This hollow shaft turns one axis of a spacecraft antenna gimbal. Measured from the rear bearing's inner face, the front bearing's inner face is at 16.5 mm; both are 12 × 21 × 5 mm steel bearings whose rings must slide on by hand. A steel gear with a 14 mm bore comes on from the rear and seats at 7.2 mm, held by four M2 screws 90° apart and a 2 mm pin midway between two of them, all at 9.5 mm radius. In front of it a loose gear, 2 mm thick with a 23 mm bore, must turn freely with 0.15 mm of end float. A hub enters each end with a 6.8 mm long hexagon, 6.97 mm across flats with one flat 0.8 mm further out, 45° anticlockwise from the pin as seen from the front. An M4 bolt through the middle pulls the hubs against the bearings' inner rings with 2.5 kN. Torque reaches 3 N·m, in vacuum down to −70 °C. Forty are made a year.

The clamp force runs from hub to inner ring to shaft shoulder, so the shaft's ends must not touch the hubs. I stop each end 0.3 mm short of the ring's outer face, which makes it 25.9 mm long.

Titanium grade 2 shrinks within 0.002 mm of a steel ring on 12 mm at −70 °C, and is light. The ring's 0.3 mm corner leaves the 14 mm shoulders about π/4 × (14² − 12.6²) = 29 mm² under each ring, so 2.5 kN makes 86 MPa, against a yield of 275 MPa. Journals are ground to 11.99 mm for a hand fit.

A 25 mm flange carries the gear's threads. Its 22.97 mm step is 2.15 mm long, and the lip beyond keeps the loose gear in place with its float.

The shaft is turned from both ends. One keyed hexagon is then broached right through, so both hubs line up. A 9.4 mm recess between two 7 mm lands gives the broach chip room. Journals and gear seats are ground last, in one holding.

CAD program (CadQuery, mm):

```python
"""Output shaft. One keyed hexagon runs right through, so both hubs are in line.
Z points to the front; its zero is 8.2 mm in front of the rear bearing's inner face."""

import math
import cadquery as cq


def polar(r, angle):
    return (r * math.cos(math.radians(angle)), r * math.sin(math.radians(angle)))


PLAY = 0.03  # off the shaft of a sliding fit
SLIP = 0.01
LEAD_IN = 0.3
OUTPUT_FACE = (-6, -1)
GEAR_SCREWS = [polar(9.5, 90 * k) for k in range(4)]
GEAR_PIN = polar(9.5, 45)
SCISSOR_FACE, SCISSOR_SEAT_D, SCISSOR_FLOAT = (OUTPUT_FACE[1], 1), 23, 0.15
JOURNAL_D = 12
BEARING_W = 5
FRONT_SEAT, REAR_SEAT = 8.3, -8.2  # the inner faces of the two bearings
FRONT_RING, REAR_RING = FRONT_SEAT + BEARING_W, REAR_SEAT - BEARING_W  # their outer faces
SHOULDER_D, SHAFT_FLANGE_D, SHAFT_FLANGE_T, SHAFT_BORE, SHAFT_SHORT = 14, 25, 3, 7.1, 0.3
HEX, HEX_DEPTH, KEY_RISE = 7, 7, 0.8  # the top flat stands further out, so a hub enters one way only
KEY_D = 9.4  # the chip room between the shaft's two lands; clears the hexagon's corners
SHAFT_ENDS = (REAR_RING + SHAFT_SHORT, FRONT_RING - SHAFT_SHORT)


def keyed_hexagon(flats):
    """A hexagon whose top flat stands KEY_RISE further out."""
    corners, top = [polar(flats / math.sqrt(3), 60 * k) for k in range(6)], flats / 2 + KEY_RISE
    half = (flats - top) / math.sqrt(3)
    return [corners[0], (half, top), (-half, top), *corners[3:]]


GEAR_SEAT, SHAFT_D = OUTPUT_FACE[1], JOURNAL_D - SLIP
SHAFT_LIP = SCISSOR_FACE[1] + SCISSOR_FLOAT  # keeps the scissor gear against the output gear
SHAFT = [(JOURNAL_D - 2 * LEAD_IN, SHAFT_ENDS[0]), (SHAFT_D, SHAFT_ENDS[0] + LEAD_IN), (SHAFT_D, REAR_SEAT), (SHOULDER_D - SLIP, REAR_SEAT),
         (SHOULDER_D - SLIP, GEAR_SEAT), (SCISSOR_SEAT_D - PLAY, GEAR_SEAT), (SCISSOR_SEAT_D - PLAY, SHAFT_LIP), (SHAFT_FLANGE_D, SHAFT_LIP),
         (SHAFT_FLANGE_D, GEAR_SEAT + SHAFT_FLANGE_T), (SHOULDER_D, GEAR_SEAT + SHAFT_FLANGE_T), (SHOULDER_D, FRONT_SEAT), (SHAFT_D, FRONT_SEAT),
         (SHAFT_D, SHAFT_ENDS[1] - LEAD_IN), (JOURNAL_D - 2 * LEAD_IN, SHAFT_ENDS[1])]
SHAFT_MOUTHS = [[(SHAFT_BORE + 3 * LEAD_IN, z), (SHAFT_BORE, z + inward * 1.5 * LEAD_IN)] for z, inward in zip(SHAFT_ENDS, (1, -1))]
CHIP_ROOM = (SHAFT_ENDS[0] + HEX_DEPTH, SHAFT_ENDS[1] - HEX_DEPTH)

half_section = [(d / 2, z) for d, z in [*SHAFT_MOUTHS[0][::-1], *SHAFT, *SHAFT_MOUTHS[1]]]
shaft = cq.Workplane("XZ").polyline(half_section).close().revolve(360, (0, 0), (0, 1))

chip_room = cq.Workplane("XY", origin=(0, 0, CHIP_ROOM[0])).circle(KEY_D / 2).extrude(CHIP_ROOM[1] - CHIP_ROOM[0])
hexagon = (
    cq.Workplane("XY", origin=(0, 0, SHAFT_ENDS[0]))
    .polyline(keyed_hexagon(HEX))
    .close()
    .extrude(SHAFT_ENDS[1] - SHAFT_ENDS[0])
)
gear_holes = (
    cq.Workplane("XY", origin=(0, 0, GEAR_SEAT))
    .pushPoints(GEAR_SCREWS + [GEAR_PIN])
    .circle(1)
    .extrude(SHAFT_FLANGE_T)
)

result = shaft.cut(chip_room).cut(hexagon).cut(gear_holes)
```
